Wanted: the cross wall between the electronics bay and the battery bay of a flying tracked robot, two a year. Datum: the body's middle (x), ground (z), mm.

- It stands on a 1 mm floor, top face z 163, and under a 4 mm roof frame, underside z 376. Both have slots for 36 mm tabs at x ±41.
- Side walls' inner faces are at x ±79; it may be bonded to them.
- Corner blocks on both faces are bolted through with M3 at x ±73, z 178 and 359.5.
- A main switch hangs on the front face, M3 at x ±28, z 228.
- Two packs, 5 kg together, stop against the rear face over 114 × 84 mm centred at z 216, at 5 g.
- Motor supply leads run along both walls, about 10 mm off them, within 11 mm of z 229 and of z 295.
- Battery and signal leads cross within 41 mm of the middle, z 300 to 355.

The packs push with 5 kg × 5 g = 245 N, and this wall must pass that to the sides. So it gets flanges to bond, and the sheet must bend: 1 mm 5052-H32, laser-cut and folded at 1 mm inside radius.

The flanges can't run the full height, because leads pass along both walls. Each side therefore has two notches, z 205 to 250 and 274 to 321, cut back to x 59. The flange sits between them, 24 mm high and 12 deep. About 10 mm of its depth is flat, so the pair bonds on 480 mm². Alone they would see 0.5 MPa, little for structural epoxy.

Behind the switch and against the packs the web is whole but for the switch's two screw holes. Above the packs a 90 × 76 window with 10 mm corners passes the battery and signal leads.

The foot tabs are 1 mm high, as thick as the floor. The head tabs are 2 mm and end well below the roof's face.

The model, in CadQuery:

```python
"""Front bulkhead, drawn lying flat: y is the height above ground, the brief's z. The front face is at z = 0, and the flanges point to the rear, +z."""

import cadquery as cq

M3_CLEAR = 3.4
WALL, BEND_R, FLANGE = 1, 1, 12  # the sheet, and the flanges by which end walls and bulkheads are bonded to the side walls
BODY_X = 80
INSIDE_X = BODY_X - WALL
WEB_X = INSIDE_X - WALL - BEND_R  # where a flange's bend begins
BODY_TOP = 380
FLOOR_Z = 162  # underside
DECK_Z = FLOOR_Z + WALL
ROOF_T, PANEL_T = 4, 1.5
ROOF_Z = BODY_TOP - ROOF_T
PANEL_Z = ROOF_Z - PANEL_T
REAR_BULKHEAD_TOP = 274
HEAD_TAB_H = 2
WINDOW, WINDOW_Z = (90, 76), 325  # in the front bulkhead, above the packs
WAY_X, WAY_Z = 59, [(205, 250), (REAR_BULKHEAD_TOP, 321)]  # the leads pass the bulkheads along the side walls
BULKHEAD_FLANGE_Z = (WAY_Z[0][1], WAY_Z[1][0])  # between those ways
BULKHEAD_TABS = [(-41, 36), (41, 36)]
BLOCK_W = 12
BLOCK_BOLT = 15
BLOCK_X = INSIDE_X - BLOCK_W / 2
MAIN_SWITCH_Z = 228
MAIN_SWITCH_SCREWS = 56


def plate(x, y, width, height):
    """A rectangle of sheet, centred on (x, y)."""
    return cq.Workplane("XY", origin=(x, y, 0)).rect(width, height).extrude(WALL)


def flanged(web, low, high):
    """A plate whose side edges are bent up between two heights, to lie against the side walls."""
    inner = INSIDE_X - WALL
    outer_r = BEND_R + WALL
    flange = (
        cq.Workplane("XZ", origin=(0, high, 0))
        .moveTo(WEB_X - 1, 0)
        .lineTo(WEB_X, 0)
        .tangentArcPoint((INSIDE_X, outer_r), relative=False)
        .lineTo(INSIDE_X, FLANGE)
        .lineTo(inner, FLANGE)
        .lineTo(inner, outer_r)
        .tangentArcPoint((WEB_X, WALL), relative=False)
        .lineTo(WEB_X - 1, WALL)
        .close()
        .extrude(high - low)
    )
    return web.union(flange).union(flange.mirror("YZ"))


SWITCH_SCREWS = [(k * MAIN_SWITCH_SCREWS / 2, MAIN_SWITCH_Z) for k in (-1, 1)]
FOOT_BOLTS, HEAD_BOLTS = ([(k * BLOCK_X, z) for k in (-1, 1)] for z in (DECK_Z + BLOCK_BOLT, PANEL_Z - BLOCK_BOLT))


def front_bulkhead():  # whole ahead of the packs; their leads pass through its window
    web = plate(0, (DECK_Z + ROOF_Z) / 2, 2 * WEB_X, ROOF_Z - DECK_Z)
    for z, height in ((DECK_Z, WALL), (ROOF_Z, HEAD_TAB_H)):
        for x, length in BULKHEAD_TABS:
            web = web.union(plate(x, z, length, 2 * height))
    for low, high in WAY_Z:
        for k in (-1, 1):
            way = plate(k * WEB_X, (low + high) / 2, 2 * (WEB_X - WAY_X), high - low)
            web = web.cut(way.edges("|Z").fillet(5))
    web = web.cut(plate(0, WINDOW_Z, *WINDOW).edges("|Z").fillet(10))
    holes = (
        cq.Workplane("XY")
        .pushPoints(FOOT_BOLTS + HEAD_BOLTS + SWITCH_SCREWS)
        .circle(M3_CLEAR / 2)
        .extrude(WALL)
    )
    return web.cut(holes)


result = flanged(front_bulkhead(), *BULKHEAD_FLANGE_Z)
```
